- Reaches down from a gripper jaw and holds a microplate by its long side; a second one faces it.
- Datum: the line of two M3 threads in the jaw's outer face, 9 mm apart. The jaw ends 4.75 mm above and below that line.
- Reach: the lower end must come 102 mm below the line.
- A 1 mm soft pad, 15 mm high, is glued to the inner face at the lower end.
- Grip: up to 15 N, from a spring that follows any give.
- Room: plates in neighbouring rows stand 15.5 mm apart. When open, the finger's inner face is 4.8 mm off its plate.
- At its lowest the finger ends 2 mm above the sheet that the plates stand on. A screw head, 7.6 mm across and 2.2 mm high, sits on that sheet in the middle of its path.
- Wiped with 70% ethanol; liquid may drip on it.
- 300 a year.

The gap between plates calls for a thin finger, and drips and ethanol for stainless steel. I cut it from 2.5 mm sheet of 304 by laser; it needs no bend.

Below the jaw's edge 97 mm hang free. With 15 N at the end and a width of 23 mm the stress is 15 x 97 / (23 x 2.5² / 6) = 61 MPa, well below yield. The end gives by about 0.8 mm, which the spring takes up.

At the bottom the finger widens to 28 mm, so that the pad bears on a longer piece of the plate. A notch 12 mm wide and 10 mm high is cut into the lower edge. Without it the finger would touch the screw head, which stands 0.2 mm higher than the finger's lowest position.

Both screws are countersunk in the outer face, so nothing stands out toward the next row. When open, about 8 mm remain to the plate there.

CAD program (FreeCAD, mm):

```python
"""Finger, drawn flat. Y is the height above the bench with the gripper raised; the line of the jaw's two threads lies at y = JAW_Z. The inner face is at z = 0."""

import FreeCAD as App
import Part
from FreeCAD import Vector

JAW_Z = 219.25
JAW_T = 9.5
FINGER_W = 28
FINGER_T = 2.5
FINGER_Z = 117.5
FINGER_SHOULDER = 138
NOTCH_W = 12
NOTCH_H = 10
SCREW_D = 3
SCREW_PITCH = 9
CLEARANCE = 3.4


def notched(outline, thickness):
    points = [Vector(x, y, 0) for x, y in outline + [(-x, y) for x, y in outline[::-1]]]
    plate = Part.Face(Part.makePolygon(points + points[:1])).extrude(Vector(0, 0, thickness))
    notch = Part.makeBox(NOTCH_W, 2 * NOTCH_H, thickness, Vector(-NOTCH_W / 2, FINGER_Z - NOTCH_H, 0))
    notch = notch.makeFillet(4, [e for e in notch.Edges if e.BoundBox.ZLength > thickness / 2])
    return plate.cut(notch)  # clears the screw head on the sheet that the plates stand on


half = FINGER_W / 2
finger = notched([(half, FINGER_Z), (half, FINGER_SHOULDER - 2), (half - 2.5, FINGER_SHOULDER + 1), (half - 2.5, JAW_Z + JAW_T / 2)], FINGER_T)

sink = 1.12 * SCREW_D
for x in (-SCREW_PITCH / 2, SCREW_PITCH / 2):
    finger = finger.cut(Part.makeCylinder(CLEARANCE / 2, FINGER_T, Vector(x, JAW_Z, 0)))
    finger = finger.cut(Part.makeCone(0, sink, sink, Vector(x, JAW_Z, FINGER_T - sink)))

result = finger
Part.show(result)
```
